A small motor stands upright in a holder on a quadcopter's arm. Your part closes the holder, steadies the motor's top, and is what a pupil grips to pull the unit off, outward along the arm. Dimensions in mm, z from the floor, x outward from the motor's axis.

The holder's rim is 12.2 across at z 16.6, with a locating lip 10.3 across and 1 high. One 1.4 x 5 screw comes up at x 7; its head seats at z 14.4. On the inner side the holder's neck, 6.7 wide, rises to z 19.2. A contact board stands at x −5.3 to −4.5 with its top edge at z 17.7, and mustn't lift.

The motor is 7 across and ends at z 23.4. It wears a rubber ring: 8.3 across from z 21.6 to 23.2, then 7.3 across up to z 24.4. The propeller's hub turns from z 24.7 upward. Make 80,000 a year.

The rubber ring sets the bore. At 8.04 mm it squeezes the ring's skirt by 0.13 mm all round, a fifth of its thickness, and then it closes to 7.3 mm above the ring's shoulder so that the ring can't climb out. The top stops at z 24, which is 0.7 mm below the turning hub.

Outside, the cap tapers from 12.2 to 9.8 mm, and three upright ribs a side, at x −2, 0 and 2, give the fingers a hold. Each is 0.8 mm wide at its foot and 0.3 mm high, and runs from the flare at z 18.3 up to z 23. They stand across the pull, so a finger that slips outward meets three edges of 4.7 mm, 14 mm in all. A level rib would lie along the pull and resist with its end alone, 0.7 mm long and less than 0.3 mm high. An ear at x 7 takes the screw in a 1.1 mm pilot; the screw reaches 2.8 mm into it, 2 mm with full thread and 0.8 mm with its point, and the tip ends flush. On the other side an arch passes over the neck, and a small block ends 0.1 mm above the contact board and keeps it down.

It is moulded in nylon, which is tough enough for repeated gripping and for a thread formed straight in the plastic. The mould parts at the rim and needs no slide, because the upright ribs narrow toward the top as the cap does.

The model, in build123d:

```python
"""Pod cap."""

import math
from build123d import *

REACH = 47.5  # centre to rotor axis
SEAM = 15.6  # height at which the holder's neck is widest
THIN = 0.7  # nylon pieces
PLAY = 0.1  # a side, between mouldings that are laid together
ARM_HALF = 3.35
ARM_UP = 3.6
ARM_DOWN = 4.4
SPIGOT_END = 41.4
PILOT = 1.1
BOARD = 0.8
PIN_Z = SEAM - BOARD / 2
POD_PLATE = (3.6, 5)
BULKHEAD = SPIGOT_END + PLAY - REACH
POD_PLATE_FACE = BULKHEAD + THIN
FLANGE = 6.1
FLANGE_TOP = 16.6
CAP_TOP = 24
LIP, LIP_HIGH = 5.15, 1  # register for the cap
EAR_AT, EAR, EAR_TOP = 7, 3.1, 19.4
RING = 7.3
RING_SKIRT = 8.3
RING_SEAT = 23.2
RING_SQUEEZE = 0.13  # a fifth of the skirt, between can and cap
CAP = [(FLANGE, FLANGE_TOP), (FLANGE - 0.05, 17.7), (5.35, 19), (4.9, CAP_TOP)]  # the cap's outer profile
CAP_RIBS, CAP_RIB_WIDE, CAP_RIB_FOOT, CAP_RIB_TOP = (-2, 0, 2), 0.8, 18, 23  # places along the pull; the foot is buried in the flare
CAP_RIB_FACE = [(5.87, FLANGE_TOP), (5.2, CAP_TOP)]  # the ribs' outer face, 0.3 outside the cap's taper


def block(x0, x1, y0, y1, z0, z1):
    return Solid.make_box(x1 - x0, y1 - y0, z1 - z0, Plane((x0, y0, z0)))


def post(x, y, d, z0, z1, draft=1.0):
    """A round boss or hole, d across at z0, that narrows toward z1."""
    plane = Plane((x, y, z0), x_dir=(0.6, 0.8, 0), z_dir=(0, 0, z1 - z0))
    return Solid.make_cone(d / 2, d / 2 - abs(z1 - z0) * math.tan(math.radians(draft)), abs(z1 - z0), plane)


def turned(points, corners=()):
    """A profile of (radius, z) points turned about z; corners: (point's index, fillet radius)."""
    with BuildPart() as part:
        with BuildSketch(Plane.XZ) as profile:
            Polygon(*points, align=None)
            for k, radius in corners:
                fillet(profile.vertices().sort_by_distance((*points[k], 0))[0], radius)
        revolve(axis=Axis.Z)
    return part.part


def half_tube(start, end, way, inset=0.0):
    """The upper (way 1) or lower (way -1) half of an arm's section, solid, along x."""
    half, peak = way * (ARM_HALF - inset), SEAM + 2 * way * ((ARM_UP if way > 0 else ARM_DOWN) - inset)
    with BuildPart() as tube:
        with BuildSketch(Plane.YZ.offset(start)):
            with BuildLine():
                arc = Bezier((half, SEAM), (half, peak), (-half, peak), (-half, SEAM), weights=[3, 1, 1, 3])  # half an ellipse
                Line(arc @ 1, arc @ 0)
            make_face()
        extrude(amount=end - start)
    return tube.part.solid()


def cap_rooms():
    """For the pod's lip, the motor with its ring, the pod's neck, and the screw."""
    grip = RING_SKIRT / 2 - RING_SQUEEZE
    return [turned([(0, FLANGE_TOP), (LIP + 1.5 * PLAY, FLANGE_TOP), (LIP + PLAY / 2, FLANGE_TOP + LIP_HIGH + PLAY), (4.65, 18.8), (grip + 0.02, RING_SEAT - 1.2), (grip, RING_SEAT + 0.05),
                    (RING / 2, RING_SEAT + 0.25), (RING / 2, CAP_TOP), (0, CAP_TOP)]),
            half_tube(-8, -3, 1, -PLAY), post(EAR_AT, 0, PILOT, FLANGE_TOP, EAR_TOP, 0.3)]


with BuildPart() as cap:
    add(turned([(0, FLANGE_TOP), *CAP, (0, CAP_TOP)], [(2, 1.2), (3, 2), (4, 0.7)]))
    with BuildSketch(Plane.XY.offset(CAP_RIB_FOOT)):  # grip ribs, upright, across the pull
        Rectangle(CAP_RIB_WIDE, 2 * FLANGE)
    rib = extrude(amount=CAP_RIB_TOP - CAP_RIB_FOOT, taper=0.5, mode=Mode.PRIVATE)
    grip = turned([(0, FLANGE_TOP), *CAP_RIB_FACE, (0, CAP_TOP)])
    for x in CAP_RIBS:
        add((grip & rib.moved(Location((x, 0, 0)))).solids())
    add(half_tube(-FLANGE - 0.2, -3, 1, -0.6 - PLAY) & block(-8, 0, -5, 5, FLANGE_TOP, CAP_TOP))  # arch over the neck
    with BuildSketch(Plane.XY.offset(FLANGE_TOP)):
        with Locations((EAR_AT - 1.5, 0)):
            SlotCenterToCenter(3, EAR)
    extrude(amount=EAR_TOP - FLANGE_TOP, taper=1)
    for room in cap_rooms():
        add(room, mode=Mode.SUBTRACT)
    plate_top = PIN_Z + POD_PLATE[1] / 2
    add(block(POD_PLATE_FACE + PLAY, POD_PLATE_FACE + BOARD - PLAY, -1.4, 1.4, plate_top + PLAY, SEAM + ARM_UP + 0.3))  # keeps the contact board down

result = cap.part
```
